A 0.4 kg servo rotor runs at 4,500 rpm and must be balanced in two planes after assembly. One disc at each end of its core provides the metal to remove.

- Shaft seat: 15.00 mm. The disc must stay tight with the rotor at 108 °C.
- In front, the disc fills the 5 mm between the core's end and a 17 mm shaft collar, and so sets the core's place.
- Core: 24 mm diameter. Round it sit magnets from radius 12.02 to 14.6 mm, whose ends the disc should stop.
- The disc must not short the magnets' flux.
- It has to pass through a 30.4 mm stator bore.
- 20,000 a year.

Brass C360 is non-magnetic, so it can touch the magnets' ends without drawing off flux. It is dense, which makes each balancing hole count, and it turns quickly from bar.

The disc has a rim 26 mm across and 1.5 mm thick, and a 19 mm hub that brings the length to 5 mm. The rim overlaps the magnets' ends by about 1 mm and stays well inside the stator bore. The flat ring outside the hub is 3.2 mm wide and is left plain for balancing holes. A 2.5 mm hole, milled 1 mm deep with a flat bottom, removes 0.042 g at about 11 mm radius, or 0.46 g mm. A twist drill must not go that deep at full width: its 118° point adds 0.75 mm and would break through the 1.5 mm rim into the core.

Brass grows more than steel, so the fit has to allow for heat: 9e-6 × 15 × 88 K = 0.012 mm is lost at 108 °C. The bore is 14.96 mm, nominally 0.04 mm tight, which leaves 0.028 mm hot. The disc is shrunk on warm; both bore edges are chamfered.

CAD program (CadQuery, mm):

```python
"""Balance disc."""

import cadquery as cq

PRESS = 0.04  # balance discs, whose brass grows more than the shaft
BREAK = 0.3
CORE_SEAT_D = 15
DISC_D = 26
DISC_T = 1.5
DISC_HUB = (19, 5)


def turned(points):
    """A half section (radius, z), revolved."""
    return cq.Workplane("XZ").polyline(points).close().revolve(360, (0, 0), (0, 1))


def disc_outline():
    rim, hub, end = DISC_D / 2, DISC_HUB[0] / 2, DISC_HUB[1]
    return [(rim, 0), (rim, DISC_T - BREAK), (rim - BREAK, DISC_T), (hub, DISC_T), (hub, end - BREAK), (hub - BREAK, end)]


bore = (CORE_SEAT_D - PRESS) / 2
disc = turned([(bore + BREAK, 0), *disc_outline(), (bore + BREAK, DISC_HUB[1]), (bore, DISC_HUB[1] - BREAK), (bore, BREAK)])

result = disc
```
